Two M10 x 1.5 stop screws on a swivel drive each need a nut to lock them against their holders. Take the swivel axis as datum. Each screw stands upright 29 mm to one side of it, and the nut's seat is 21.5 mm above it. The seat is 16 mm wide along the axis and reaches 7 to 8 mm outward from the screw.

Access is the difficulty. Both holders can be swung 32 degrees about the axis toward the top, so the nuts lean toward each other, and a spanner must still fit between them. With the screw turned fully in, only 6 mm of thread stands above the seat. The nut resists loosening under repeated blows and a steady load of about 230 N on the screw. Quantity: 2,400 a year, for 1,200 drives.

Room between the nuts sets the size. With a hexagon of 13 mm across flats and 3.5 mm high, at least 10 mm is left between them when the nuts are tight and both holders are fully up, even corner to corner. A 16 mm hexagon 5 mm high would leave only about 6 mm, and its corners would overhang the seat.

The small hexagon leaves 1.5 mm of wall outside the thread, and 3.5 mm gives just over two turns. That is enough to lock a screw whose main thread is in the holder, but the nut must not be overtightened.

I turn it from 13 mm hexagon bar in free-cutting steel, tap it and zinc plate it. The corners are chamfered on both faces, so either side can go down.

The model, in FreeCAD:

```python
"""Lock nut, drawn about its own thread's axis, not the swivel axis. z = 0 is the face on the holder's seat, and z runs up the stop screw."""

import math

import FreeCAD as App
import Part
from FreeCAD import Vector

STOP_D = 10
NUT_AF, NUT_L = 13, 3.5

NUT_CORNER = 0.6
NUT_BLANK = [(NUT_AF, 0), (NUT_AF + 4 * NUT_CORNER, NUT_CORNER), (NUT_AF + 4 * NUT_CORNER, NUT_L - NUT_CORNER), (NUT_AF, NUT_L), (STOP_D, NUT_L), (STOP_D, 0)]

corner_radius = NUT_AF / 2 / math.cos(math.radians(30))
corners = [Vector(corner_radius * math.cos(math.radians(a)), corner_radius * math.sin(math.radians(a)), 0) for a in range(0, 360, 60)]
hexagon = Part.Face(Part.makePolygon(corners + corners[:1])).extrude(Vector(0, 0, NUT_L))

points = [Vector(d / 2, 0, z) for d, z in NUT_BLANK]
half_section = Part.Face(Part.makePolygon(points + points[:1]))
# The seam of the turned blank lies at the middle of a flat, clear of the corners
half_section = half_section.rotated(Vector(0, 0, 0), Vector(0, 0, 1), 30)
blank = half_section.revolve(Vector(0, 0, 0), Vector(0, 0, 1), 360)

nut = hexagon.common(blank).removeSplitter()

result = nut
Part.show(result)
```
